- Two of these are the arms of a toy robot, and two are posts that tie its head to its waist. Four more, in black, are beams in its track units.
- Datum: the shoulder pin's axis, at one end of the arm.
- Shoulder: friction pin, 4.96 mm, which must hold the arm wherever it is set.
- Cannon axle: 4.78 mm over its ribs, parallel to the pin at 64.0 mm, turning freely.
- Further pins on the arm at 8, 24, 32, 48 and 56 mm. The post also needs one at 40 mm, and the track beams one at 16 mm.
- All pins are made for 4.9 mm holes. Their collars are 5.9 mm across and stand 0.7 mm into the part. Their lips catch 7.15 mm from the collar's middle and spread to 5.6 mm.
- Other pieces may lie 8.0 mm away on every side, centre to centre.
- Load: 0.09 N m at the shoulder when a child turns the arm.
- 240,000 a year, half of them black.

Arm, post and track beams together use every place on the 8 mm pitch, so one straight beam with nine holes does all three jobs from one mould. It is 71.4 mm long, 7.4 mm wide and 7.8 mm thick, which leaves room for neighbours all round.

The holes are 4.9 mm and stay straight for 2.8 mm each way from the middle, where the pins grip. Counterbores of 6.2 by 0.8 mm take the collar on one face and free the lips on the other.

At the shoulder hole the bending modulus is about 46 mm³. A moment of 90 N mm gives 2 MPa, which is little for ABS. Strength is not the limit, so shallow pockets between the holes take out material.

The mould parts halfway through the thickness. Core pins from both halves meet in each hole, no slides are needed, and the gate sits at one end.

The model, in CadQuery:

```python
"""Beam 9."""

import cadquery as cq

U = 8.0  # pitch of studs and holes
PLAY = 0.2  # every piece is this much under its grid size
DRAFT = 0.6
BEAM_W, BEAM_T = 7.4, U - PLAY
HOLE_D, SEAT_D, SEAT = 4.9, 6.2, 0.8  # pin hole and its counterbore
LAND = BEAM_T / 2 - SEAT  # from a hole's middle to its counterbore
STRAIGHT = 2.8  # so far each way from its middle a hole grips, and has no draft
RECESS = 0.8  # depth of the pockets between holes


def row(count, start=0):
    """Holes along X."""
    return [(U * (start + k), 0) for k in range(count)]


def turned(points):
    """A solid of revolution about Z through (radius, z) points."""
    return cq.Workplane("XZ").polyline(points).close().revolve(360, (0, 0, 0), (0, 1, 0))


def hole_wall(half):
    """(radius, z) of a pin hole that is cored from both ends: a straight land, eased toward -half and half."""
    return [(HOLE_D / 2 + 0.02, -half), (HOLE_D / 2, -STRAIGHT), (HOLE_D / 2, STRAIGHT), (HOLE_D / 2 + 0.02, half)]


def pin_hole():
    """What a pin hole along Z takes away, with a counterbore at both ends."""
    seat, end = SEAT_D / 2, U / 2
    return turned([(0, -end), (seat + 0.03, -end), (seat, -LAND), *hole_wall(LAND), (seat, LAND), (seat + 0.03, end), (0, end)])


def recesses(middles):
    """The two pockets between each pair of holes that lie along X."""
    places = []
    for x in middles:
        places.append(cq.Location((x, 2.2, 0)))
        places.append(cq.Location((x, -2.2, 0), (0, 0, 1), 180))
    return cq.Sketch().push(places).polygon([(-0.5, -0.6), (0.5, -0.6), (1.2, 0.6), (-1.2, 0.6), (-0.5, -0.6)])


holes = row(9)
length = holes[-1][0]
middles = [(a[0] + b[0]) / 2 for a, b in zip(holes, holes[1:])]

part = (
    cq.Workplane("XY")
    .center(length / 2, 0)
    .slot2D(length + BEAM_W, BEAM_W)
    .extrude(BEAM_T / 2, taper=DRAFT)
)
pockets = (
    cq.Workplane("XY", origin=(0, 0, BEAM_T / 2))
    .placeSketch(recesses(middles))
    .extrude(-RECESS, taper=2)
)
part = part.cut(pockets).mirror("XY", union=True)

pin = pin_hole().val()
part = part.cut(cq.Workplane("XY").pushPoints(holes).eachpoint(lambda place: pin.moved(place)))

result = part
```
